This cap closes the rear end of a 12 mm air cylinder bore in a small slide, at 0.7 MPa in work, 1.05 MPa on proof and -10 to 60 °C. Measured from the body's end face, the bore is opened to 13 mm for the first 7 mm, a retaining ring with a 9.4 mm opening has its inner face at 2.9 mm, and air enters from 16 mm inwards, which must stay clear. A 10.5 × 1.5 mm O-ring makes the seal, and 6,000 caps are needed a year.

At 6,000 a year a moulded acetal cap is cheaper than a turned one, provided the tool stays simple. A normal O-ring groove would need a split mould, with a seam across the seal. So the cap has only one flange: the ring lies on a 10.6 mm neck between that flange and the step of the bore, 2 mm apart. The seal is squeezed from 1.5 to 1.2 mm, and the cap draws straight out of the mould.

The flange is 12.8 mm across, which leaves the O-ring a gap of only 0.1 mm, and 2.1 mm thick. As a disc held at its rim, it sees 1.24 × 1.05 × (6.4/2.1)² = 12 MPa at proof pressure, low for acetal.

A tapered nose runs 1.5 mm past the step and ends 8.5 mm from the end face, well short of the air. It is cored out from 6.6 mm at the mouth, so that no thick lump sinks, with a 0.8 mm radius at the core's floor.

CAD program (build123d, mm):

```python
"""Head cap. The O-ring lies between its flange and the step of the bore, so that no mould seam crosses the seal.

z = 0 is the flange's outer face, against the retaining ring, 2.9 mm in from the body's end face; z runs into the bore.
"""

from build123d import *

GLAND_D = 10.6
GLAND_W = 2
CAP_D, CAP_T, CAP_NOSE, CAP_CORE_D = 12.8, 2.1, 1.5, 6.6


def outline(points, plane=Plane.XY):
    with BuildSketch(plane) as sketch:
        with BuildLine():
            Polyline(*points, close=True)
        make_face()
    return sketch.sketch


def turned(points):
    """Revolves (radius, z) points about z."""
    revolve(outline(points, Plane.XZ), Axis.Z)


gland_end, end = CAP_T + GLAND_W, CAP_T + GLAND_W + CAP_NOSE
with BuildPart() as cap:
    turned([(0, 0), (CAP_D / 2, 0), (CAP_D / 2, CAP_T), (GLAND_D / 2, CAP_T), (GLAND_D / 2, gland_end), (GLAND_D / 2 - 0.4, end),
            (CAP_CORE_D / 2, end), (CAP_CORE_D / 2 - 0.2, CAP_T), (0, CAP_T)])
    fillet(cap.edges().filter_by(GeomType.CIRCLE).sort_by(SortBy.RADIUS)[0], 0.8)

result = cap.part
```
